We need the lid of a robot vacuum cleaner's dust bin, which also carries the filters. Datum: robot's centre on the floor, y ahead, mm.

The bin's rim lies at z 55: x ±79.6, front y −43.2, rear radius 162, with a notch 40 wide behind y −138. Foam between rim and lid is squeezed to 1. Hinge pins, 2 mm, sit at y −39.7, z 55.5; the bin's eyes start at x ±73.2. For closing, the bin has a lug on each side at y −122, 6 wide, standing out from x ±77.8 to 79.2, its underside at z 37. Each lug stands in the middle of a recess in the bin's side, 26 wide and open at the rim, with its wall at x ±77.8. The bay outside is 160 wide.

The filters, 100 x 48 and 14 high, lie centred at y −88 from z 45 up, with foam squeezed to 1 round them. A flat cover closes the top at z 64. Clean air leaves forward, 84 wide, below z 63.5. Opened daily by hand; 50,000 a year.

The lid is a tray: its floor is at z 56, and its 1.6 mm walls rise to the cover at z 64. Air that has passed the filters gathers in it and leaves through a gap 84 mm wide in the front wall.

The filters need more depth than the tray has, so a well hangs down into the bin. It leaves 1 mm round them for the foam. A ledge at its foot, open over 94 x 42 mm, carries the stack.

I mould it in clear ABS, which also springs well enough for the catches. Each is a loop 1.5 mm thick with two bars 4.5 mm wide, and must give 0.9 mm to pass its lug. Over 19 mm of length that strains it by 1.5 x 1.5 x 0.9/19² = 0.6%, low enough for daily use. No separate clips are needed.

The hinge eyes end at x ±72.9, 0.3 mm from the bin's. Slides form their bores and the loops' windows.

CAD program (build123d, mm):

```python
"""Bin lid."""

import math
from build123d import *

SIDES = (1, -1)
WALL = 2
DRAFT = 0.5
BODY_R = 162
PIN_RUN = 2.2
ROLLER_Y = -18
TUNNEL_R = 21.5
BULKHEAD_Y = ROLLER_Y - TUNNEL_R - WALL
PORT_W = 84
BIN_STOP = 1.6
BIN_X = 79.6
BIN_Y = BULKHEAD_Y - BIN_STOP - 0.1
LID_Z, LID_WALL = (56, 64), 1.6
NOTCH_X, NOTCH_Y = 20, -138  # recess for the latch
HINGE_Y, HINGE_Z, KNUCKLE_R, KNUCKLE_X = -39.7, 55.5, 3, (66.9, 72.9, 73.2, 79.2)  # the bin's knuckles stand in line with its side walls
FILTER_L = 100
FILTER_W = 48
FILTER_Y = -88
FILTER_Z = 45
TAPE_GAP = 1
CATCH_Y = -122
CATCH_X = (77.8, 78.1, 79.2)
CATCH_Z = 37
LOOP_W = 17
LOOP_BAR = 4.5


def disc(d, *places):
    with BuildSketch() as sketch:
        with Locations(*(places or [(0, 0)])):
            Circle(d / 2)
    return sketch.sketch


def rect(x0, x1, y0, y1, r=0, grow=0):
    width, depth = abs(x1 - x0) + 2 * grow, abs(y1 - y0) + 2 * grow
    with BuildSketch() as sketch:
        with Locations(((x0 + x1) / 2, (y0 + y1) / 2)):
            RectangleRounded(width, depth, r) if r else Rectangle(width, depth)
    return sketch.sketch


def tile(width, depth, at=(0, 0), r=0):
    return rect(at[0] - width / 2, at[0] + width / 2, at[1] - depth / 2, at[1] + depth / 2, r)


def outline(*points):
    """A closed outline of straight lines; a pair of points in place of one is an arc through the first to the second."""
    here, edges = points[0], []
    for point in (*points[1:], points[0]):
        if isinstance(point[0], tuple):
            edges.append(Edge.make_three_point_arc(here, *point))
            here = point[1]
        elif math.dist(here, point) > 1e-6:
            edges.append(Edge.make_line(here, point))
            here = point
    with BuildSketch() as sketch:
        add(Face(Wire(edges)))
    return sketch.sketch


def prism(sketch, z0, z1, draft=DRAFT, plane=Plane.XY):
    """The sketch at z0 drawn to z1, narrowing by the draft (widening, if that is negative)."""
    solids = []
    for face in sketch.faces():
        solid = Solid.extrude(face.moved(Pos(0, 0, z0)), (0, 0, z1 - z0))
        if draft:
            flanks = [f for f in solid.faces() if abs(f.normal_at().Z) < 0.5]
            solid = solid.draft(flanks, Plane((0, 0, z0), z_dir=(0, 0, z1 - z0)), draft)
        solids.append(solid.moved(plane.location))
    return solids[0] if len(solids) == 1 else Compound(solids)


def pad(sketch, z0, z1, draft=DRAFT, plane=Plane.XY):
    add(prism(sketch, z0, z1, draft, plane).solids())


def pocket(sketch, z0, z1, draft=DRAFT, plane=Plane.XY):
    add(prism(sketch, z0, z1, draft, plane).solids(), mode=Mode.SUBTRACT)


def holes(d, places, z0, z1, plane=Plane.XY):
    pocket(disc(d, *places), z0, z1, 0, plane)


ALONG_X = Plane.YZ
FAR = 200


def bin_plan(grow=0):
    return (rect(-BIN_X, BIN_X, -FAR, BIN_Y, 3 + grow if grow > -3 else 0, grow) & disc(2 * (BODY_R + grow))) - rect(-NOTCH_X, NOTCH_X, -FAR, NOTCH_Y, 0, -grow)


def filter_plan(grow=0):
    return tile(FILTER_L + 2 * grow, FILTER_W + 2 * grow, (0, FILTER_Y), max(3 + grow, 1))


def lid_mouth():
    return prism(rect(-PORT_W / 2, PORT_W / 2, BIN_Y - 4, BIN_Y + 10), LID_Z[1], LID_Z[0] + LID_WALL)


def loop_window():
    return rect(CATCH_Y - LOOP_W / 2 + LOOP_BAR, CATCH_Y + LOOP_W / 2 - LOOP_BAR, CATCH_Z, LID_Z[0])


z0, z1 = LID_Z
with BuildPart() as lid:
    pad(bin_plan(), z0, z1)
    pocket(bin_plan(-LID_WALL - 0.1), z0 + LID_WALL, z1, -DRAFT)
    add(lid_mouth(), mode=Mode.SUBTRACT)
    pad(filter_plan(LID_WALL + TAPE_GAP), z0, FILTER_Z - LID_WALL)
    pocket(filter_plan(TAPE_GAP + 0.05), z0 + LID_WALL, FILTER_Z)
    pocket(filter_plan(-3), FILTER_Z, FILTER_Z - LID_WALL, 0)
    for side in SIDES:
        knuckle = disc(2 * KNUCKLE_R, (HINGE_Y, HINGE_Z)) + outline((BIN_Y - 1, z0), (HINGE_Y, z0), (HINGE_Y + 2, HINGE_Z + 2), (BIN_Y - 1, z1 - 0.5))
        pad(knuckle, side * KNUCKLE_X[0], side * KNUCKLE_X[1], 0, ALONG_X)
        # a loop that springs over the bin's lug
        pad(rect(side * CATCH_X[1], side * BIN_X, CATCH_Y - LOOP_W / 2, CATCH_Y + LOOP_W / 2), z0, CATCH_Z - LOOP_BAR)
        pocket(loop_window(), side * CATCH_X[1], side * FAR, 0, ALONG_X)
    holes(PIN_RUN, [(HINGE_Y, HINGE_Z)], -FAR, FAR, ALONG_X)

result = lid.part
```
